- A vibrating lane that brings plugs, 24 long, 16 wide and 9 high, from a bowl to a shuttle, lengthwise and in single file.
- Datum: x from the line on which plugs enter the shuttle's lane, y from that lane's edge (negative toward the bowl), z from the drive's seat.
- Shuttle lane: floor at z 3.0.
- Bowl: 260 diameter, centred at (138, -373.7). Its outlet lane is centred on x 19.5, with its floor at z 3.6, and opens toward the shuttle.
- Seat: x -35 to 23, y -198.7 to -98.7, with M4 threads at x 14.5, y -178.7, -148.7 and -108.7.
- A flat cover closes the top, under the same screws.
- The rail swings 0.3 each way along y and must touch neither neighbour.
- The drive is only 20 VA, so weight counts.
- 10 a year.

A small vibrator has to shake this rail, so I mill it from aluminium. It comes to about 0.4 kg; in steel it would be 1.1 kg.

The lane is 17 wide and its floor is at z 3.3, so plugs step down 0.3 from the bowl and 0.3 into the shuttle. It is 12.7 deep under the cover. A flat plug passes, but a second one can't ride on it.

The two ends are 19.5 out of line, so the lane jogs sideways over 80 mm. A straight plug has to get round the bends. The lane's middle radius is 90. With the plug against the inner wall, its outer corners run at 98.2, inside a wall at 98.5.

The bowl end is hollowed to a 262 circle, which leaves 1 mm round the bowl. The shuttle end also stops 1 mm short, more than the 0.3 swing. Outline and lane are cut in one set-up. The three 4.5 holes go through the right wall, clear of the plugs.

CAD program (build123d, mm):

```python
"""Feed rail. The numbers are in the station's frame, whose zero lies at the brief's (73, 501.3, -107). The finished solid's origin lies at the brief's (14, -175.35, 0)."""

import math
from typing import NamedTuple
from build123d import *

UP = (0, 0, 1)


class Span(NamedTuple):
    """A piece's limits in the frame of its station. Its own origin is the middle of its underside."""
    x: tuple
    y: tuple
    z: tuple

    @property
    def size(self):
        return tuple(high - low for low, high in self)

    @property
    def centre(self):
        return Vector(*((low + high) / 2 for low, high in self))

    @property
    def seat(self):
        return Pos(self.centre.X, self.centre.Y, self.z[0])


class Screws(NamedTuple):
    """A pattern of screws, nuts or pins: where the heads bear, and the way that they face."""
    d: float
    length: float
    spots: list
    way: tuple = UP
    kind: str = "ISO4762"

    def at(self, *frames):
        return self._replace(spots=[(frame * Pos(spot)).position for frame in frames for spot in self.spots], way=turned(frames[0], self.way))


def grid(xs, ys, zs):
    return [(x, y, z) for x in xs for y in ys for z in zs]


def turned(frame, way):
    return tuple(round(v, 6) + 0 for v in (frame * Pos(way)).position - frame.position)


CLEARANCE = {3: 3.4, 4: 4.5, 5: 5.5, 6: 6.6, 8: 9, 10: 11}
STEP = 50
PRESS_Y = -190
INSERT_Y = PRESS_Y - 4 * STEP - 1
LANE_Z, LANE_DROP = 110, 0.3  # floor of the plug's lanes, and its step down from bowl to rail and from rail to lanes
PLUG_W = 16
PLUG_L = 24
LANE_PLAY = 0.3
TRANSFER_STROKE = 100
PLUG_Y = INSERT_Y - TRANSFER_STROKE + 2
FEED_X = -73
LANE_HALF_L = PLUG_L / 2 + LANE_PLAY
BOWL_X = 65
BOWL_Y = -875
BOWL_D = 260
BOWL_WALL = 3
BOWL_WALL_R = BOWL_D / 2 - BOWL_WALL
FEED_LANE = PLUG_W + 1
SHELF = Span((-150, 2), (-735, -585), (-100, -88))
LINEAR_PLATE = Span((-153, 5), SHELF.y, (14, 29))
LINEAR_BASE = Span((-108, -45), (-730, -590), (LINEAR_PLATE.z[1], 40))
LINEAR_TOP = Span((-108, -52), LINEAR_BASE.y, (90, 100))
RAIL_SEAT = Span((-108, -50), (-700, -600), (LINEAR_TOP.z[1], 107))
FEED_RAIL = Span((-93, -25), (BOWL_Y + 24, PLUG_Y - LANE_HALF_L - 1), (RAIL_SEAT.z[1], 123))
FEED_JOG_Y, FEED_JOG_R, FEED_WALLS, FEED_GAP = (BOWL_Y + 90, BOWL_Y + 170), 90, (20, 21), 1
FEED_COVER = Span((FEED_RAIL.x[0], -10), (BOWL_Y + 24, FEED_RAIL.y[1]), (FEED_RAIL.z[1], 126))
FEED_RAIL_SCREWS = Screws(4, 25, grid((FEED_X + 14.5,), (-680, -650, -610), (FEED_COVER.z[1],)), UP, "ISO7380")
FROM_ABOVE = (Align.CENTER, Align.CENTER, Align.MAX)
CUT = Mode.SUBTRACT


def about(span):
    """Sizes of the station, seen from the piece's own origin."""
    return Locations(span.seat.inverse())


def prism(axis, outline, limits, mode=Mode.ADD):
    """An outline extruded along x, y or z between two limits. A corner's third number is its radius."""
    plane = {"x": Plane.YZ.offset(limits[0]), "y": Plane.XZ.offset(-limits[1]), "z": Plane.XY.offset(limits[0])}[axis]
    with BuildSketch() as profile:
        Polygon(*[corner[:2] for corner in outline], align=None)
        for corner in outline:
            if len(corner) == 3:
                fillet(profile.vertices().sort_by_distance((*corner[:2], 0))[0], corner[2])
    add(extrude(plane * profile.sketch, limits[1] - limits[0], plane.z_dir, mode=Mode.PRIVATE), mode=mode)


def drill(d, spots, way, deep, above=0):
    with Locations(*[Plane(Vector(spot) + Vector(way) * above, z_dir=way) for spot in spots]):
        Cylinder(d / 2, deep + above, align=FROM_ABOVE, mode=CUT)


def clear(*patterns):
    for s in patterns:
        drill(CLEARANCE[s.d], s.spots, s.way, s.length, 1)


def feed_edge(offset):
    """A line beside the lane's middle, from the bowl's outlet round the jog to the plug shuttle."""
    x0, (y0, y1) = BOWL_X - BOWL_WALL_R + FEED_LANE / 2, FEED_JOG_Y
    slip = offset * math.tan(math.atan2(x0 - FEED_X, y1 - y0) / 2)
    return [(x0 + offset, FEED_RAIL.y[0]), (x0 + offset, y0 + slip, FEED_JOG_R + offset), (FEED_X + offset, y1 + slip, FEED_JOG_R - offset), (FEED_X + offset, FEED_RAIL.y[1])]


with BuildPart() as rail, about(FEED_RAIL):
    prism("z", feed_edge(-FEED_WALLS[0]) + feed_edge(FEED_WALLS[1])[::-1], FEED_RAIL.z)
    prism("z", feed_edge(-FEED_LANE / 2) + feed_edge(FEED_LANE / 2)[::-1], (LANE_Z + LANE_DROP, FEED_RAIL.z[1]), CUT)
    drill(BOWL_D + 2 * FEED_GAP, [(BOWL_X, BOWL_Y, FEED_RAIL.z[1])], UP, FEED_RAIL.size[2])
    clear(FEED_RAIL_SCREWS)

result = rail.part
```
